Six of these lie like spokes on the floor of a fire bowl. They keep the logs up and bring air to the embers. Datum: the floor's flat upper face and the bowl's axis.

- The floor is flat to 179 mm from the axis, then rises at 28 degrees to an upright edge at 210 mm, which ends 33 mm up.
- Under each piece the slope has a port, 18 mm long and 32 mm wide, centred at 198 mm. The piece must roof it fully.
- Air must come out above 15 mm of ash, through more area than the port's 5.6 cm².
- Logs 300 mm long rest on at least two pieces: 75 N on each.
- It is welded to the floor and glows at about 600 °C.
- Quantity: 120,000 a year.

An upturned trough does both jobs: its roof carries the logs and its sides let the air out. In 1 mm stainless 304 it needs only square bends, which suits a progressive die at this quantity.

It is 40 mm wide and 32 mm high. Inside, 38 mm covers the 32 mm port with 3 mm on each side. The lower edges and outer end are cut to the dish, so the floor's upright edge shuts that end. A folded flap shuts the inner end, 50 mm from the axis, where the six pieces still leave room between them.

Each side has eight 8 mm holes at 14 mm pitch, centred 22 mm up. Their lower edges are 18 mm above the floor, clear of the ash and of the bends. Sixteen holes give 8.0 cm², more than the port, so the port sets the flow.

The part in CadQuery (millimetres):

```python
"""Air channel. An upturned trough along x, shut at its inner end by a flap and at its outer end by the dish; it stands on z = 0."""

from math import radians, tan
import cadquery as cq

SHEET = 1
BOWL_R = 212.5
GAP = 0.15  # left between the floor's edge and the bowl's wall, which is drawn round it
DISH_R = BOWL_R - SHEET - GAP
FLOOR_H = 34
DISH_H = 17
DISH_DRAFT = 62
FLOOR_R = 4
CHANNEL_FROM = 50
CHANNEL_W = 40
CHANNEL_H = 32
AIR_HOLES, AIR_D, AIR_FROM, AIR_PITCH, AIR_Z = 8, 8, 62, 14, 22  # in both sides of a channel, above the ash


def floor_form(inset):
    """All that lies above the floor's underside (z = 0), or above a face so far inside it: a dish with an upright edge."""
    edge, slope = DISH_R - inset, tan(radians(DISH_DRAFT))
    knee = DISH_H + inset * tan(radians(DISH_DRAFT / 2))
    return (
        cq.Workplane("XZ")
        .polyline([(0, inset), (edge - (knee - inset) * slope, inset), (edge, knee), (edge, FLOOR_H), (0, FLOOR_H)])
        .close()
        .revolve(360, (0, 0, 0), (0, 1, 0))
        .faces("%CONE")
        .edges("%CIRCLE")
        .fillet(FLOOR_R - inset)
    )


def block(x, length, width, height):
    """A block that stands on z = 0 and runs along x from the given place."""
    return cq.Workplane("XY", origin=(x, 0, 0)).box(length, width, height, centered=(False, True, False))


# the trough: roof and two sides
trough = (
    block(CHANNEL_FROM + 2 * SHEET, DISH_R, CHANNEL_W, CHANNEL_H)
    .edges("|X and >Z")
    .fillet(2 * SHEET)
    .cut(
        block(CHANNEL_FROM, DISH_R + 4 * SHEET, CHANNEL_W - 2 * SHEET, CHANNEL_H - SHEET)
        .edges("|X and >Z")
        .fillet(SHEET)
    )
)

# the flap, bent down from the roof at the inner end
flap_w = CHANNEL_W - 4 * SHEET
flap = (
    block(CHANNEL_FROM, AIR_FROM - CHANNEL_FROM, flap_w, CHANNEL_H)
    .edges("|Y and <X and >Z")
    .fillet(2 * SHEET)
    .cut(
        block(CHANNEL_FROM + SHEET, AIR_FROM - CHANNEL_FROM, flap_w + 2 * SHEET, CHANNEL_H - SHEET)
        .edges("|Y and <X and >Z")
        .fillet(SHEET)
    )
)

air_holes = (
    cq.Workplane("XZ")
    .center(AIR_FROM + (AIR_HOLES - 1) * AIR_PITCH / 2, AIR_Z)
    .rarray(AIR_PITCH, AIR_PITCH, AIR_HOLES, 1)
    .circle(AIR_D / 2)
    .extrude(CHANNEL_W, both=True)
)

result = (
    trough.union(flap)
    .intersect(floor_form(SHEET).translate((0, 0, -SHEET)))
    .cut(air_holes)
)
```
